Inside a robot's screen head, one part joins the tilting hubs to the shells and electronics. Datum: the tilt axis, x to the side.

- Hubs: seating faces at x ±74, outboard of this part, each with a 17 mm spigot and four M3 threads on a 24 mm circle.
- Slip clutch: inboard of this part at the +x hub, held by the same four screws. The hub's spigot enters a 17 mm recess in its 31 mm flange.
- Front shell: screw bosses end 37 mm ahead of the axis, at x ±30 and ±56, heights −27 and 190. The back shell's screws use the outer four.
- Display: its back is 37.5 mm ahead; its lead comes out at height 82.
- Behind: a computer on M3 posts, 100 x 58 mm, centred at height 141, and two lid posts at x ±35, height −9.
- Leads of a key and a camera pass through in the middle, at −24.5 and 188.5.
- Back shell's inside at the axis: 23.7 mm behind.
- Load: 13 N at height 200, fore and aft.
- 1,000 a year; folding radius 2 mm.

Everything fixes to one plane behind the display and to two side faces at the axis, so a folded channel joins them: 2 mm aluminium 5052, laser-cut, with two bends. It is light, which matters for a part that the tilt drive has to lift.

The back panel stands 37 mm ahead of the axis, 0.5 mm behind the display. The cheeks' outer faces are 148 mm apart, to meet the hubs. Each widens at the axis into a lug that ends 17.5 mm behind it, with a 17.2 mm hole for the spigot and four screw holes.

Above the lugs the cheeks go on as flanges 15 mm deep. They are needed. Beside the 96 x 90 mm window, which lets the display's lead through, only 52 mm of panel is left. As flat strips these would see 13 N x 150 mm / 35 mm³ = 56 MPa and flex at each touch. With the flanges they are angles.

A second window lies in front of the computer. Posts are pressed into 4.2 mm holes, and the two leads get 9 mm holes for rubber sleeves.

CAD program (CadQuery, mm):

```python
"""Head frame."""

import math
import cadquery as cq

KEY_Z = -24.5
EYE_Z = 188.5
HEAD_FRAME_Y, HEAD_FRAME_HALF = -37, 74
FRAME_SCREWS = [(x, z) for x in (-30, 30) for z in (-27, 190)]
HEAD_SCREWS = [(x, z) for x in (-56, 56) for z in (-27, 190)]
HEAD_BOARD_Z = 141
HEAD_BOARD_HOLES = (100, 58)
NECK_SCREWS = [(-35, -9), (35, -9)]
SHEET = 2
BEND_R = 2
LEAD_HOLE = 9
HUB_PCD = 24
HUB_ANGLES = (55, 125, 235, 305)
CLUTCH_PILOT = (17, 2)  # the recess in the slip clutch's flange, which the hub's spigot centres: diameter, depth


def polar(r, angle):
    return r * math.cos(math.radians(angle)), r * math.sin(math.radians(angle))


def corners(pitch, centre=(0, 0)):
    return [(centre[0] + i * pitch[0] / 2, centre[1] + j * pitch[1] / 2) for i in (-1, 1) for j in (-1, 1)]


HEAD_STANDOFFS = corners(HEAD_BOARD_HOLES, (0, HEAD_BOARD_Z))
HUB_SCREWS = [polar(HUB_PCD / 2, a) for a in HUB_ANGLES]

low, high = -34, 196
depth = 20 - HEAD_FRAME_Y

# the sheet, bent into a channel that opens to the back
inside = (
    cq.Workplane("XY", origin=(0, HEAD_FRAME_Y + SHEET, low - 1))
    .box(2 * (HEAD_FRAME_HALF - SHEET), depth, high - low + 2, centered=(True, False, False))
    .edges("|Z and <Y")
    .fillet(BEND_R)
)
frame = (
    cq.Workplane("XY", origin=(0, HEAD_FRAME_Y, low))
    .box(2 * HEAD_FRAME_HALF, depth, high - low, centered=(True, False, False))
    .edges("|Z and <Y")
    .fillet(BEND_R + SHEET)
    .cut(inside)
)

# the cheeks' outline and the hub's holes in them
cheek = (
    cq.Workplane("YZ")
    .polyline([(-45, low), (-22, low), (17.5, -12), (17.5, 12), (-22, 50), (-22, high), (-45, high)])
    .close()
    .extrude(100, both=True)
    .edges("|X and >Y")
    .fillet(10)
)
frame = (
    frame.intersect(cheek)
    .cut(cq.Workplane("YZ").circle((CLUTCH_PILOT[0] + 0.2) / 2).extrude(100, both=True))
    .cut(cq.Workplane("YZ").pushPoints(HUB_SCREWS).circle(3.4 / 2).extrude(100, both=True))
)

# round holes in the front
for d, spots in (
    (3.2, FRAME_SCREWS + HEAD_SCREWS),
    (4.2, HEAD_STANDOFFS + NECK_SCREWS),
    (LEAD_HOLE, [(0, KEY_Z), (0, EYE_Z)]),
):
    frame = frame.cut(
        cq.Workplane("XZ", origin=(0, HEAD_FRAME_Y + SHEET + 1, 0))
        .pushPoints(spots)
        .circle(d / 2)
        .extrude(SHEET + 2)
    )

# windows in the front
for z, size in ((48, (96, 90)), (HEAD_BOARD_Z, (70, 44))):
    frame = frame.cut(
        cq.Workplane("XZ", origin=(0, HEAD_FRAME_Y + SHEET + 1, z))
        .rect(*size)
        .extrude(SHEET + 2)
        .edges("|Y")
        .fillet(8)
    )

result = frame
```
